Four flash packages on a memory card have to pass their heat, 1 W each, up into a flat aluminium lid 0.8 mm above them. Each package is 12 mm long and 18 mm wide. They stand in a row at 12.3 mm pitch, so the row is 48.9 mm long. A 0.1 mm PET label covers the last three, and its top is level with the first package. Taking the row's front end as zero, another pad ends at −1 mm and a screw head begins at 51 mm.

The card is held at its ends and backed from below by a soft support that returns about 5 N. Whatever fills the gap should press on the packages with no more than that. It has to stay on the lid when the lid is lifted. The packages may reach 70 °C. Yearly quantity: 20,000.

One strip over all four packages is quicker to place than four pieces. It is 49 mm long, the length of the row, and is die-cut from filled silicone of 40 kPa and 6 W/mK. Its tacky side clings to the lid.

The sheet is 1 mm thick, so the 0.8 mm gap squeezes it by 20%. The force limit then sets the width. At the full 18 mm it would press with 0.04 x 0.2 x 864 = 6.9 N, more than the support returns. At 12 mm the contact area is 576 mm² and the force 4.6 N.

The narrower strip costs little in temperature: 0.0008 / (6 x 0.000576) = 0.23 K/W, about 1 K for 4 W. The label costs more: at 0.2 W/mK it takes 0.0001 / (0.2 x 0.000144) = 3.5 K for the 1 W of each package under it, against 2.3 K at the full width. Those packages run about 4.4 K above the lid, 1.5 K more than under an 18 mm strip, so the lid may reach 65 °C there. The corners have a 1 mm radius.

The part in CadQuery (millimetres):

```python
"""Flash thermal pad at its free thickness. The origin is the middle of the face towards the packages, 24.45 mm behind the row's front end."""

import cadquery as cq

pad_w, pad_r = 12, 1
flash_pad_l = 49
flash_pad_t = 1
pad_l = flash_pad_l
pad_t = flash_pad_t

pad = cq.Workplane("XY").rect(pad_l, pad_w).extrude(pad_t).edges("|Z").fillet(pad_r)

result = pad
```
